A robot goalkeeper's chest needs a front that comes off for the battery, shows two cards and takes the ball.

Datum: middle of the torso on the shoulder axes' plane, at the hip joints' face; x sideways, y rearward, z up.
- Side walls: outer faces at x ±45.5, with M2 threads at y -31.3, z 33.
- Lower frame flange: leans 16° from upright, its foot to the rear; M2 threads on its front face at x ±39.5, y -29.9, z 7.2.
- Roof: front edge at y -14, z 87.5.
- Battery: front face at y -29.5, from z 42 to 73. Two foam pads, 20 mm square and 9 mm thick when squeezed, push on the cover with 30 N in all, at x ±22, z 55.5.
- Cards: 63 x 27 mm under a film 29 mm high; 29.5 x 24.5 mm below it.
- Air must get out at the top.

500 a year.

The foam sets the inside of the front at y -38.5, while roof and lower flange lie further back. Three flat facets join them: a label face, a brow that leans back 51° and a belly at 16°. Flat facets also suit stuck-on cards, and two plain creases need no forming tool. The label face keeps 29.8 mm of flat between its bends, enough for the 29 mm film.

I use 1 mm 5052-H32, dyed black. The creases stiffen it across its width.

A tab folds back from each side of the label face and lies outside the wall. It runs down past its own fold to reach the screw at z 33, which is below the battery, so the pack slides out clear of it. Two more screws hold the belly to the flange. Their holes are 2.6 mm, for the folds' scatter.

Slots 2 mm wide and four small holes in the brow let the air out.

The part in build123d (millimetres):

```python
"""Chest cover."""

import math
from build123d import *

T = 1.5  # brackets, frame and visor
THIN = 1.0  # chest cover and back plate
WIDE_2 = 2.6  # where a fold's scatter lies between a screw and its thread
EYE = 9
TORSO_X = 45.5
CHEST_Y, CHEST_Z = -39.5, (37, 68)
BROW, BROW_LENGTH, BELLY, BELLY_LENGTH = 51, 31.2, 16, 34.3  # the upper and the lower facet: slope and length
CHEST_TAB, CHEST_SIDE_SCREW, CHEST_LOW_SCREW = (23, 9.5), (-31.3, 33), (39.5, 31.3)  # the side screws lie under the battery's way out
CHEST_NOTCH, CHEST_DOTS = (26, 2.3), 42.5
VENTS = [((2.3, 17.5), (6.6, 21.5)), ((2.3, 12.3), (11.2, 20.6)), ((5.2, 9.8), (13.4, 17.4)), ((10.6, 9.6), (13.4, 12.2))]
VENT_W, VENT_HOLES, VENT_HOLE = 2, [(16.5, 9), (16.5, 22.5)], 2.4


def touch(point, centre, hand):
    """Where a line from the point touches the eye about that centre."""
    away = point - centre
    return centre + away.normalized().rotate(Axis.Z, hand * math.degrees(math.acos(EYE / away.length))) * EYE


def outline(corners):
    """A face through corners (x, y), (x, y, radius) or (x, y, "eye"), listed anticlockwise if it has an eye."""
    at, turns = [Vector(c[0], c[1]) for c in corners], []
    kinds = [c[2] if len(c) > 2 else 0 for c in corners]
    for k, kind in enumerate(kinds):
        here, before, after = at[k], at[k - 1], at[(k + 1) % len(at)]
        if kind == "eye":
            start, end = touch(before, here, 1), touch(after, here, -1)
            turns.append((start, here + (end - start).normalized().rotate(Axis.Z, -90) * EYE, end))
            continue
        back = ((touch(here, before, -1) if kinds[k - 1] == "eye" else before) - here).normalized()
        on = ((touch(here, after, 1) if kinds[(k + 1) % len(at)] == "eye" else after) - here).normalized()
        half = math.radians(back.get_angle(on)) / 2
        turns.append((here + back * kind / math.tan(half), here + (back + on).normalized() * kind * (1 / math.sin(half) - 1), here + on * kind / math.tan(half)) if kind else (here,))
    with BuildSketch() as sketch:
        with BuildLine():
            for last, turn in zip([turns[-1], *turns], turns):
                Line(last[-1], turn[0])
                if len(turn) > 1:
                    ThreePointArc(*turn)
        make_face()
    return sketch.sketch


def mirrored(corners):
    """The corners of a right half, followed by those of the left."""
    return [*corners, *[(-c[0], *c[1:]) for c in reversed(corners) if c[0]]]


def panel(corners, windows=(), holes=()):
    """One flat of a sheet piece: its outline less windows (lists of corners) and holes (x, y, diameter)."""
    rim, cuts = outline(corners), [outline(window) for window in windows]
    with BuildSketch() as sketch:
        add(rim)
        for cut in cuts:
            add(cut, mode=Mode.SUBTRACT)
        for x, y, d in holes:
            with Locations((x, y)):
                Circle(d / 2, mode=Mode.SUBTRACT)
    return sketch.sketch


def wall(plane, sketch, t=T):
    """Thickens a flat along its plane's z."""
    extrude(plane * sketch, t, dir=plane.z_dir)


def fold(plane, start, end, angle=90, t=T, slots=(), gaps=()):
    """Folds the edge start-end of a flat, whose metal lies on its left, toward the plane's z. Slots (middle, length) run along the fold
    and ease it; gaps go right across it. Gives the next flat's plane: origin in the middle of the fold's far edge, y leading away."""
    a, b = plane.from_local_coords(start), plane.from_local_coords(end)
    along, middle = (b - a).normalized(), (a + b) / 2
    hinge = Axis(middle + plane.z_dir * 2 * t, -along)
    cut = Plane(middle + plane.z_dir * t / 2, -along, along.cross(plane.z_dir))
    strip = lambda x, long: cut * Face(Wire.make_rect(long, t, Plane((x, 0, 0))))
    revolve(strip(0, (b - a).length), hinge, angle)
    for x, long in slots:
        revolve(strip(x, long).rotate(hinge, angle / 4), hinge, angle / 2, mode=Mode.SUBTRACT)
    for x, long in gaps:
        revolve(strip(x, long), hinge, angle, mode=Mode.SUBTRACT)
    turn = lambda v: v.rotate(Axis((0, 0, 0), -along), angle)
    return Plane(hinge.position + turn(middle - hinge.position), -along, turn(plane.z_dir))


def setback(angle, t):
    """From the sharp outer corner of a fold to where its flats end."""
    return 2 * t * math.tan(math.radians(angle / 2))


plane, half = Plane((0, CHEST_Y, 0), (-1, 0, 0), (0, 1, 0)), TORSO_X - THIN
over, under = setback(BROW, THIN), setback(BELLY, THIN)
low, high, middle = CHEST_Z[0] + under, CHEST_Z[1] - over, sum(CHEST_Z) / 2
brow = panel(mirrored([(half, 0), (TORSO_X, 2, 2), (TORSO_X, BROW_LENGTH - over, 1)]), holes=[(hand * x, y - over, VENT_HOLE) for x, y in VENT_HOLES for hand in (-1, 1)])
foot = BELLY_LENGTH - under
belly = panel(mirrored([(half, 0), (half - 0.5, foot, 2), (CHEST_NOTCH[0] / 2 + 1, foot, 1), (CHEST_NOTCH[0] / 2 - 1, foot - CHEST_NOTCH[1], 1)]),
              holes=[(hand * CHEST_LOW_SCREW[0], CHEST_LOW_SCREW[1] - under, WIDE_2) for hand in (-1, 1)])
with BuildPart() as chest:
    wall(plane, outline(mirrored([(half, low), (half, high)])), THIN)
    upper = fold(plane, (half, high), (-half, high), BROW, THIN)
    wall(upper, brow, THIN)
    with BuildSketch(upper):
        for hand in (-1, 1):
            for (x0, y0), (x1, y1) in VENTS:
                SlotCenterPoint((hand * (x0 + x1) / 2, (y0 + y1) / 2 - over), (hand * x1, y1 - over), VENT_W)
    extrude(amount=THIN, mode=Mode.SUBTRACT)
    wall(fold(plane, (-half, low), (half, low), BELLY, THIN), belly, THIN)
    for hand in (1, -1):
        ends = [(hand * half, middle - CHEST_TAB[0] / 2), (hand * half, middle + CHEST_TAB[0] / 2)][::hand]
        hole = (hand * (middle - CHEST_SIDE_SCREW[1]), CHEST_SIDE_SCREW[0] - CHEST_Y - 2 * THIN, WIDE_2)
        side, end = hand * CHEST_TAB[0] / 2, hole[0] + hand * 3.5
        wall(fold(plane, *ends, t=THIN), panel([(-side, 0), (side, 0), (end, 3, 2), (end, CHEST_TAB[1], 2), (-side, CHEST_TAB[1], 2)], holes=[hole]), THIN)
    with Locations(*[Plane((hand * CHEST_DOTS, CHEST_Y, z), (1, 0, 0), Vector(0, -1, 0).rotate(Axis.X, lean / 2)) for z, lean in zip(CHEST_Z, (BELLY, -BROW)) for hand in (-1, 1)]):
        Cylinder(0.6, 4 * THIN, mode=Mode.SUBTRACT)  # the brake's marks on both creases

result = chest.part
```
